- Job: join a robot's elbow to its forearm-roll drive, and house that drive and the cables.
- Datum: elbow axis; x forward, y left, z up. The roll axis is at z 20.
- Elbow face at x 108: M5 threads at y ±40, z -17 and 57; 5 mm pins at y ±43, z 20. The screws can only be driven from the front.
- Roll unit, from the front: 93 mm flange seated at x 254, eight M4 on 84 mm, the first 22.5° from the top. The seam to the wrist is at x 287.
- Its motor, 44 mm square, lies at z -10.5 from x 156 to 226 and must come out downwards, on its 64 mm wide plate, after sliding 12 mm back out of its belt. A cover closes the underside at z -30 with M3 at x 120 and 226, y ±37.
- Skin: 115 mm wide and up to z 75 at the elbow, 112 mm and z 73 at the seam.
- Accessories: two M5 on top at x 214.5, y ±25.
- Bending at the elbow face: 204 N·m. 1,000 a year, indoors.

This is a tube with a bearing seat at one end, a flange at the other and a motor inside. I sand-cast it in A356 round one core, with 5 mm walls, and mill it from four sides. Milling it from solid would turn most of the block into chips.

The elbow end is a 10 mm wall with a window for the cables. The four screws sit in long bosses, with their spot faces 19 mm from the joint. Straight 12 mm ways run from there to the front, so drill and driver reach them; they pass 2 mm outside the 93 mm seat. At 204 N·m and 74 mm between the rows, each screw sees 204 / 0.074 / 2 = 1.4 kN. The pin holes are reamed 5.05 mm to take up scatter.

At the front a 9 mm ledge takes the roll unit's screws. The underside is cut flat at z -30, with a 112 x 66 mm window through which the motor leaves. Under the 93 mm seat that cut leaves a wall of only 3.5 mm.

The model, in CadQuery:

```python
"""Forearm."""

import math
import cadquery as cq

FRONT = (1, 0, 0)
UP = (0, 0, 1)
DOWN = (0, 0, -1)
FAR = 700
ALL = (-FAR, FAR)
DRAFT = 1.5
LEAD_IN = 0.5
DOWEL_PLAY = 0.05  # a dowel is pressed into one piece, and the hole in the piece that goes over it is reamed so much wider
PITCH = {3: 0.5, 4: 0.7, 5: 0.8}
CLEARANCE = {5: 5.5}


class Screws:
    """A set of screws. Its points lie on the tapped face, and its axis points to the heads."""

    def __init__(self, points, axis, size, length, grip, through=0):
        self.points = points
        self.axis = axis
        self.size = size
        self.length = length
        self.grip = grip
        self.through = through  # the tapped wall's thickness, where the thread runs right through

    @property
    def tap_depth(self):
        return self.through + 2 * PITCH[self.size] if self.through else math.ceil(self.length - self.grip + 1.5 * PITCH[self.size])

    @property
    def drill_depth(self):
        return self.tap_depth + (0 if self.through else 2 * PITCH[self.size])


class Dowels:
    """Dowel pins that stand half in each of two faces."""

    def __init__(self, points, axis, d, length):
        self.points = points
        self.axis = axis
        self.d = d
        self.length = length

    @property
    def depth(self):
        return self.length / 2 + 0.5


class Seat:
    """A machined bore with a flat floor. Its axis points out of the mouth."""

    def __init__(self, mouth, axis, d, depth):
        self.mouth = mouth
        self.axis = axis
        self.d = d
        self.depth = depth


def spaced(count, first=0):
    return tuple(first + 360 * k / count for k in range(count))


J4_Z = 20
J4_FLANGE = (93, 8)  # diameter, thickness
J4_CASE = (84, spaced(8, 22.5), 4)  # screw circle, angles, screw
J4_PLATE = 8  # input housing behind the reducer
J4_LEDGE = 9  # the casting's wall that takes the reducer's screws
ELBOW_X, J4_SEAM = 108, 287
FOREARM_ROWS = ((ELBOW_X, -75, -73, -62, 33, 45, 47, 39, 56, 57.5), (160, -75, -73, -63, 28, 39, 41, 39, 56, 57.5),
                (220, -74, -72, -63, 26, 37, 39, 39, 55, 57), (J4_SEAM, -73, -71, -63, 25, 35, 37, 39, 54, 56))
FOREARM_WALL, JOINT_FLANGE, JOINT_WINDOW = 5, 12, ((-31, 31), (-24, 59))
FOREARM_THREADS = Screws([(214.5, y, 75.5) for y in (-25, 25)], UP, 5, 9, 0)
TOP_PAD = 16
JOINT_SEAT, JOINT_BOSS, JOINT_WASHER = 19, (21.5, 8), (5.3, 10, 1)  # from the joint to the spot faces; length and radius of their bosses
FOREARM_SCREWS = Screws([(ELBOW_X, y, J4_Z + z) for y in (-40, 40) for z in (-37, 37)], FRONT, 5, 30, JOINT_SEAT + JOINT_WASHER[2], JOINT_FLANGE)
FOREARM_DOWELS = Dowels([(ELBOW_X, y, J4_Z) for y in (-43, 43)], FRONT, 5, 12)
DRIVER_HOLE = 12
J4_FACE = 262
J4_SEAT, J4_HOLE = Seat((J4_SEAM, 0, J4_Z), FRONT, J4_FLANGE[0], J4_SEAM - J4_FACE + J4_PLATE), 72
BELLY_Z = -30
BELLY_WINDOW = ((128, 240), (-33, 33))
BELLY_SCREWS = Screws([(x, y, BELLY_Z) for x in (120, 226) for y in (-37, 37)], DOWN, 3, 8, 2.5)


def case_screws():
    """Through the reducer's flange and the plate behind it, into the casting."""
    circle, angles, size = J4_CASE
    points = [(J4_FACE - J4_PLATE, circle / 2 * math.sin(math.radians(a)), J4_Z + circle / 2 * math.cos(math.radians(a))) for a in angles]
    return Screws(points, FRONT, size, 25, J4_FLANGE[1] + J4_PLATE, J4_LEDGE)


def block(x, y, z):
    """A box between the given limits."""
    (x0, x1), (y0, y1), (z0, z1) = sorted(x), sorted(y), sorted(z)
    return cq.Workplane("XY", origin=(x0, y0, z0)).box(x1 - x0, y1 - y0, z1 - z0, centered=False)


def drill(points, axis, profile):
    """The same revolved profile of (radius, height) at several places."""
    corners = [p for p, q in zip(profile, [*profile[1:], profile[0]]) if math.dist(p, q) > 1e-6]
    shape = cq.Workplane("XZ").polyline(corners).close().revolve(360, (0, 0, 0), (0, 1, 0)).val()
    x_dir = UP if axis[0] else FRONT
    return cq.Workplane("XY").newObject([shape.moved(cq.Plane(p, x_dir, axis).location) for p in points])


def rod(d, z0, z1):
    return [(0, z0), (d / 2, z0), (d / 2, z1), (0, z1)]


def tap(screws):
    core = (screws.size - PITCH[screws.size]) / 2
    profile = [(0, 0), (screws.size / 2, 0), (screws.size / 2, -screws.tap_depth), (core, -screws.tap_depth),
               (core, -screws.drill_depth), (0, -screws.drill_depth - 0.36 * core)]
    return drill(screws.points, screws.axis, profile)


def clear(screws):
    """Clearance holes."""
    return drill(screws.points, screws.axis, rod(CLEARANCE[screws.size], 0, screws.grip))


def ream(dowels, play):
    """H7 holes for the dowels."""
    r, deep = (dowels.d + play) / 2, dowels.depth
    return drill(dowels.points, dowels.axis,
                 [(0, 0), (r + 0.3, 0), (r, 0.3), (r, deep), (r - 0.1, deep), (r - 0.1, deep + 1), (0, deep + 1 + 0.36 * r)])


def bore(seat):
    """A seat with its lead-in."""
    r = seat.d / 2
    return drill([seat.mouth], seat.axis, [(0, -seat.depth), (r, -seat.depth), (r, -LEAD_IN), (r + LEAD_IN + 0.1, 0.1), (0, 0.1)])


def pad(threads, width, depth):
    """The round-ended pad under a pair of accessory threads."""
    (x, y0, z), (_, y1, _) = threads.points
    return cq.Workplane("XY", origin=(x, (y0 + y1) / 2, z - depth)).slot2D(y1 - y0 + width, width, 90).extrude(depth)


def bow(a, heading_a, b, heading_b):
    """Control points of the arc-like curve that leaves a and reaches b at these headings."""
    ta, tb = (cq.Vector(math.cos(math.radians(h)), math.sin(math.radians(h)), 0) for h in (heading_a, heading_b))
    a, b = cq.Vector(*a), cq.Vector(*b)
    corner = a + ta * ((b - a).cross(tb).z / ta.cross(tb).z)
    half = math.cos(math.radians(heading_b - heading_a) / 2)
    handle = 4 / 3 * half / (1 + half)
    return [a, a + (corner - a) * handle, b + (corner - b) * handle, b]


def section_of(row):
    """A crowned section with blended corners, drafted both ways from the parting at y = 0."""
    def lean(fall, run):
        return 2 * math.degrees(math.atan2(fall, run))
    s, back, b1, b2, f2, f1, front, v1, v2, v3 = row
    crown = lean(v3 - v2, (f2 - b2) / 2)
    knots = [((front, 0), 90 + DRAFT), ((f1, v1), 90 + lean(front - f1, v1) - DRAFT), ((f2, v2), 180 - crown),
             ((b2, v2), 180 + crown), ((b1, v1), 270 - lean(b1 - back, v1) + DRAFT), ((back, 0), 270 - DRAFT)]
    curves = []
    for side in (1, -1):
        curves += [cq.Edge.makeBezier([cq.Vector(s, side * p.y, -p.x) for p in bow(*a, *b)]) for a, b in zip(knots, knots[1:])]
    return cq.Wire.assembleEdges(curves)


def eased(rows, count=32):
    """Rows at even steps, on curves that pass through the given ones and never overshoot them."""
    rates = [[(v - u) / (b[0] - a[0]) for u, v in zip(a, b)] for a, b in zip(rows, rows[1:])]
    slopes = [rates[0], *([2 * p * q / (p + q) if p * q > 0 else 0 for p, q in zip(a, b)] for a, b in zip(rates, rates[1:])), rates[-1]]
    even = []
    for i in range(count + 1):
        s = rows[0][0] + (rows[-1][0] - rows[0][0]) * i / count
        k = max(j for j in range(len(rates)) if rows[j][0] <= s + 1e-9)
        h = rows[k + 1][0] - rows[k][0]
        t = (s - rows[k][0]) / h
        even.append([(1 + 2 * t) * (1 - t) ** 2 * a + t * (1 - t) ** 2 * h * p + t * t * (3 - 2 * t) * b + t * t * (t - 1) * h * q
                     for a, b, p, q in zip(rows[k], rows[k + 1], slopes[k], slopes[k + 1])])
    return even


def inset(s, back, b1, b2, f2, f1, front, v1, v2, v3, wall):
    """A row a wall further in; its corners stay rounded."""
    least, slip = 1.6 * wall, 0.3 * wall
    return (s, back + wall, b1 + wall, max(b2 + slip, b1 + least), min(f2 - slip, f1 - least), f1 - wall, front - wall,
            min(v1 - slip, v2 - least), v2 - wall, v3 - wall)


def skin(rows, wall=0):
    """The solid through a link's rows, or the room a wall inside it."""
    even = eased([inset(*row, wall) for row in rows])
    return cq.Workplane(obj=cq.Solid.makeLoft([section_of(row) for row in even]))


def forearm_outside():
    return skin(FOREARM_ROWS).union(pad(FOREARM_THREADS, TOP_PAD, 8))


def forearm_room():
    ledge, (length, r) = J4_FACE - J4_PLATE - J4_LEDGE, JOINT_BOSS
    room = skin(FOREARM_ROWS, FOREARM_WALL).intersect(
        block((ELBOW_X + JOINT_FLANGE - 2, ledge), ALL, (BELLY_Z + FOREARM_WALL + 0.5, FAR)))
    for _, y, z in FOREARM_SCREWS.points:
        out, up = math.copysign(1, y), math.copysign(1, z)
        boss = block((ELBOW_X, ELBOW_X + length), (y - out * r, out * FAR), (z - up * r, up * FAR))
        room = room.cut(boss.edges("|X").fillet(r))
    return (
        room.cut(pad(FOREARM_THREADS, TOP_PAD - 2, 16))
        .union(block((ELBOW_X - 5, ELBOW_X + 20), *JOINT_WINDOW).edges("|X").fillet(6))
        .union(drill([(0, 0, J4_Z)], FRONT, rod(J4_HOLE, ledge - 5, J4_SEAM + 5)))
        .union(block(*BELLY_WINDOW, (BELLY_Z - 5, 0)).edges("|Z").fillet(8))
        .union(block(ALL, ALL, (-FAR, BELLY_Z)))
    )


part = (
    forearm_outside()
    .cut(forearm_room())
    .cut(bore(J4_SEAT))
    .cut(clear(FOREARM_SCREWS))
    .cut(drill(FOREARM_SCREWS.points, FRONT, rod(DRIVER_HOLE, JOINT_SEAT, J4_SEAM - ELBOW_X)))
)
for screws in (case_screws(), BELLY_SCREWS, FOREARM_THREADS):
    part = part.cut(tap(screws))
part = part.cut(ream(FOREARM_DOWELS, DOWEL_PLAY))

result = part
```
